Between a robot's base motor and its hollow reducer runs one spur gear stage, and this is the large wheel. Its pinion has 24 teeth of module 2, is 20 mm wide, and runs 120 mm from the wheel's axis. The wheel sits on the end of the reducer's input sleeve, 86 mm outside and 64 mm inside, with six M5 threads on a 75 mm circle. A fixed 60 mm cable tube passes through the middle. The wheel turns at up to 985 rpm and carries 27 N m, 77 N m at peak, in both directions and in grease. There is room for a radius of 102 mm and, from 3 mm behind the sleeve's end, a height of 21 mm, or 46 mm within 60 mm of the axis. 1,500 a year.

The centre distance fixes the teeth: 2 × 120 / 2 − 24 = 96, a ratio of 4. The wheel is 196 mm over its tips, inside the 102 mm radius. It is 18 mm wide, so the wider pinion covers it fully. The peak puts 77 / 0.096 = 800 N on a tooth, about 50 MPa at its root.

I turn the blank from tempered 42CrMo4 and finish-hob it. Only the teeth are induction-hardened, which keeps the body cool and true. The teeth are cut thin by 0.05 mm for backlash.

A register, 86 mm across and 3 mm deep, centres the wheel on the sleeve and is ground true to the teeth. Six plain holes take M5 screws, whose 5 mm heads stand on the wheel's face and reach a height of 23 mm, under the higher roof near the axis. The 64 mm bore continues the sleeve's and clears the cable tube by 2 mm all round.

CAD program (build123d, mm):

```python
"""S centre gear."""

import math
from collections import namedtuple
from build123d import *

Holes = namedtuple("Holes", "side level spots d depth kind sink", defaults=("clear", 0))
Bore = namedtuple("Bore", "side level at d depth lead", defaults=(0,))
Pocket = namedtuple("Pocket", "side level discs depth")
Gear = namedtuple("Gear", "module teeth width backlash")


def sign(side):
    return -1 if side[0] == "-" else 1


def polar(radius, angle, about=(0, 0)):
    return about[0] + radius * math.cos(math.radians(angle)), about[1] + radius * math.sin(math.radians(angle))


def circle_of(d, count, start=0, about=(0, 0)):
    return tuple(polar(d / 2, start + 360 * k / count, about) for k in range(count))


def grown(discs, by):
    return [(u, v, r + by) for u, v, r in discs]


def band(discs):
    """For each disc: where the outline meets it, the middle of its arc, and where it leaves."""
    leaves = [math.degrees(math.atan2(b[1] - a[1], b[0] - a[0]) - math.acos((a[2] - b[2]) / math.dist(a[:2], b[:2])))
              for a, b in zip(discs, discs[1:] + discs[:1])]
    arcs = []
    for (u, v, r), start, end in zip(discs, leaves[-1:] + leaves[:-1], leaves):
        wrap = (end - start) % 360 if r > 0 else -((start - end) % 360)
        arcs.append([polar(r, start + wrap * share, (u, v)) for share in (0, 0.5, 1)])
    return arcs


PITCH = {3: 0.5, 4: 0.7, 5: 0.8, 6: 1, 8: 1.25, 10: 1.5, 12: 1.75, 16: 2}  # ISO 261
TAP_DRILL = {3: 2.5, 4: 3.3, 5: 4.2, 6: 5, 8: 6.8, 10: 8.5, 12: 10.2, 16: 14}
CLEAR = {3: 3.4, 4: 4.5, 5: 5.5, 6: 6.6, 8: 9, 10: 11, 12: 13.5, 16: 18}  # ISO 273
SINK = {3: 6.5, 4: 8, 5: 10, 6: 11, 8: 15, 10: 17.5, 12: 20, 16: 26}  # counterbores
DRILL_POINT = 140
CENTRE = (0, 0)
S_WHEEL = Gear(2, 96, 18, 0.05)
S_SLEEVE_D = 86
S_SLEEVE_BORE = 64
S_WHEEL_HOLES = Holes("+Z", S_WHEEL.width, circle_of(75, 6), 5, S_WHEEL.width, sink=0)
AXES = {"X": ((1, 0, 0), (0, 1, 0), (0, 0, 1)), "Y": ((0, 1, 0), (1, 0, 0), (0, 0, 1)), "Z": ((0, 0, 1), (1, 0, 0), (0, 1, 0))}
ADD = Mode.ADD
CUT = Mode.SUBTRACT
ASIDE = Mode.PRIVATE


def spot(side, level, u=0, v=0):
    normal, first, second = (Vector(a) for a in AXES[side[-1]])
    return normal * level + first * u + second * v


def on(side, level, u=0, v=0):
    """The plane that looks toward side, with its origin at a spot."""
    return Plane(spot(side, level, u, v), x_dir=AXES[side[-1]][1], z_dir=spot(side, sign(side)))


def outline(side, level, discs):
    if len(discs) == 1:
        return Wire.make_circle(discs[0][2], on(side, level, *discs[0][:2]))
    arcs, edges = [[spot(side, level, *p) for p in arc] for arc in band(discs)], []
    for arc, following in zip(arcs, arcs[1:] + arcs[:1]):
        edges += [Edge.make_three_point_arc(*arc), Edge.make_line(arc[2], following[0])]
    return Wire(edges)


def feature(solid, mode):
    if mode != ASIDE:
        add(solid, mode=mode)
    return solid


def rim(solid, axis, level):
    """The edges of a solid that lie at a level."""
    return [e for e in solid.edges() if all(abs((e @ t).dot(spot(axis, 1)) - level) < 1e-4 for t in (0, 0.5, 1))]


def slab(axis, start, end, discs, draft=0, edge=0, heel=0, mode=ADD, stock=(0, 0)):
    """An outline extruded from start to end; it narrows by the draft, and is rounded at its end (edge) and start (heel)."""
    if any(stock):  # a casting's machining stock carries the draft on
        way = math.copysign(1, end - start)
        start, end, discs = start - way * stock[0], end + way * stock[1], grown(discs, stock[0] * math.tan(math.radians(draft)))
    if draft:
        top = grown(discs, -abs(end - start) * math.tan(math.radians(draft)))
        if len(discs) == 1:
            solid = Solid.make_cone(discs[0][2], top[0][2], abs(end - start), on("+-"[end < start] + axis[-1], start, *discs[0][:2]))
        else:
            solid = Solid.make_loft([outline(axis, start, discs), outline(axis, end, top)], ruled=True)
    else:
        solid = Solid.extrude(Face(outline(axis, start, discs)), spot(axis, end - start))
    for radius, level in ((edge, end), (heel, start)):
        if radius:
            solid = solid.fillet(radius, rim(solid, axis, level))
    return feature(solid, mode)


def turned(profile, plane=Plane.XY, mode=ADD):
    """A profile of (diameter, height) revolved about the plane's normal."""
    section = Face(Wire.make_polygon([plane.from_local_coords((d / 2, 0, z)) for d, z in profile]))
    return feature(Solid.revolve(section, 360, Axis(plane.origin, plane.z_dir)), mode)


def drill_depth(holes):
    """How far the drill's full diameter goes in a blind hole."""
    return holes.depth + {"tap": 2.5 * PITCH.get(holes.d, 0), "ream": 1}.get(holes.kind, 0)


def drill_size(holes):
    if holes.kind.startswith("tap"):
        return TAP_DRILL[holes.d]
    return CLEAR[holes.d] if holes.kind == "clear" else round(holes.d - 0.2 * (holes.kind == "ream"), 1)


def drill_point(d):
    return d / 2 / math.tan(math.radians(DRILL_POINT / 2))


def hole_profile(holes):
    d, drill = holes.d, drill_size(holes)
    if holes.kind in ("tap", "ream", "blind"):
        deep = drill_depth(holes)
        steps = [(d, 0), (d, -holes.depth)] + [(drill, -holes.depth), (drill, -deep)] * (deep > holes.depth)
        return [(0, 0), *steps, (0, -deep - drill_point(drill))]
    size = drill if holes.kind == "clear" else d
    mouth = [(SINK[d], 0), (SINK[d], -holes.sink), (size, -holes.sink)] if holes.sink else [(size, 0)]
    return [(0, 0), *mouth, (size, -holes.depth), (0, -holes.depth)]


def machine(cuts):
    """Bores, pockets and holes."""
    for cut in cuts:
        if isinstance(cut, Pocket):
            slab(cut.side, cut.level, cut.level - sign(cut.side) * cut.depth, cut.discs, mode=CUT)
        elif isinstance(cut, Bore):
            mouth = [(cut.d + 2 * cut.lead, 0), (cut.d, -cut.lead)] if cut.lead else [(cut.d, 0)]
            turned([(0, 0), *mouth, (cut.d, -cut.depth), (0, -cut.depth)], on(cut.side, cut.level, *cut.at), CUT)
        else:
            add([turned(hole_profile(cut), on(cut.side, cut.level, *p), ASIDE) for p in cut.spots], mode=CUT)


def tip_d(gear):
    return gear.module * (gear.teeth + 2)


def teeth(axis, start, gear):
    """Involute teeth, 20 degrees, the first one on the first axis."""
    pitch_r = gear.module * gear.teeth / 2
    base_r, root_r, tip_r = pitch_r * math.cos(math.radians(20)), pitch_r - 1.25 * gear.module, tip_d(gear) / 2

    def half(r):
        at_pitch, here = (math.tan(a) - a for a in (math.radians(20), math.acos(min(base_r / r, 1))))
        return math.degrees((math.pi * gear.module / 2 - gear.backlash) / (2 * pitch_r) + at_pitch - here)

    foot_r, edges = max(base_r, root_r), []
    for k in range(gear.teeth):
        def point(r, way, tooth=k):
            return spot(axis, start, *polar(r, 360 * tooth / gear.teeth + way * half(r)))
        for way in (-1, 1):
            edges.append(Edge.make_three_point_arc(point(foot_r, way), point(pitch_r, way), point(tip_r, way)))
            if foot_r > root_r:
                edges.append(Edge.make_line(point(root_r, way), point(foot_r, way)))
        edges += [Edge.make_line(point(tip_r, -1), point(tip_r, 1)), Edge.make_line(point(root_r, 1), point(root_r, -1, k + 1))]
    add(Solid.extrude(Face(Wire(edges)), spot(axis, gear.width)))


with BuildPart() as gear:
    teeth("Z", 0, S_WHEEL)
    Hole(S_SLEEVE_BORE / 2)
    machine([Bore("-Z", 0, CENTRE, S_SLEEVE_D, 3, 0.5), S_WHEEL_HOLES])

result = gear.part
```
